- Cover plate round the keys and lamps of an outdoor power unit. Datum: plate centre, heights from the floor of its recess.
- Recess in the case: 106.4 × 92.4 mm with slightly bowed sides, corners about R8, 1 mm deep. The plate is glued in.
- Rubber keys rise 3.5 mm: 16 × 11 mm at (−23, 18) and (−23, 4), 16 × 16 mm at (22, −14). They must move freely.
- Seven light pegs, 3.9 mm thick, rise 2.2 mm: x −6, 9 and 23 at y 18 and 4; one at (−26, −10).
- Wet fingers, sun, knocks.

Keys that stand too high get pressed by accident, and keys that stand too low are hard to find with wet fingers. The plate is 1.6 mm thick with a field of 78 × 58 mm raised by another 0.4 mm. The keys then stand 1.5 mm above the field, and the light pegs 0.2 mm.

Key openings are 0.5 mm larger all round, so the rubber does not rub. Lamp holes are 4.3 mm.

The outline leaves 0.2 mm to the recess on every side, and the flat back gives the adhesive its full area. PC is tough enough for knocks at this thickness, but plain PC yellows and turns brittle in the sun, so the grade must be UV-stabilised. All openings draw straight, so a simple two-part injection mould does it.

CAD program (CadQuery, mm):

```python
"""Keypad."""

from math import radians, tan
import cadquery as cq

KEYPAD = (106, 92)
KEYPAD_BOW = 2.5
KEY_FIELD = (78, 58)
KEYPAD_T = 1.6
KEYS = ((-23, 18, 16, 11), (-23, 4, 16, 11), (22, -14, 16, 16))
LAMPS = [(x, y) for y in (18, 4) for x in (-6, 9, 23)] + [(-26, -10)]


def lean(height, draft):
    return abs(height) * tan(radians(draft))


def taper(outline, z0, z1, inset=0, draft=1):
    """A drafted extrusion of an outline, which has its size at z0 and narrows towards z1."""
    bottom = outline(inset).moved(cq.Location((0, 0, z0)))
    top = outline(inset + lean(z1 - z0, draft)).moved(cq.Location((0, 0, z1)))
    return cq.Workplane("XY").placeSketch(bottom, top).loft(ruled=True)


def oblong(width, length, radius):
    def outline(inset):
        return (
            cq.Sketch()
            .rect(width - 2 * inset, length - 2 * inset)
            .vertices()
            .fillet(max(radius - inset, 0.3))
            .reset()
        )

    return outline


def bowed(half_x, half_y, bow, radius):
    side = half_y - bow
    return (
        cq.Sketch()
        .arc((-half_x, -side), (0, -half_y), (half_x, -side))
        .segment((half_x, -side), (half_x, side))
        .arc((half_x, side), (0, half_y), (-half_x, side))
        .segment((-half_x, side), (-half_x, -side))
        .assemble()
        .vertices()
        .fillet(radius)
        .reset()
    )


def key_outline(width, height):
    return oblong(width, height, min(width, height) / 2 - 0.2)


def keypad_outline(inset):
    return bowed(KEYPAD[0] / 2 - inset, KEYPAD[1] / 2 - inset, KEYPAD_BOW, 8 - inset)


keypad = taper(keypad_outline, 0, KEYPAD_T)
keypad = keypad.union(taper(oblong(*KEY_FIELD, 5), KEYPAD_T, KEYPAD_T + 0.4, draft=20))  # the raised field of the keys
for x, y, width, height in KEYS:
    key = taper(key_outline(width, height), 0, KEYPAD_T + 1, inset=-0.5)
    keypad = keypad.cut(key.translate((x, y, 0)))
lamps = cq.Workplane("XY").pushPoints(LAMPS).circle(4.3 / 2).extrude(KEYPAD_T + 1, taper=1)
keypad = keypad.cut(lamps)

result = keypad
```
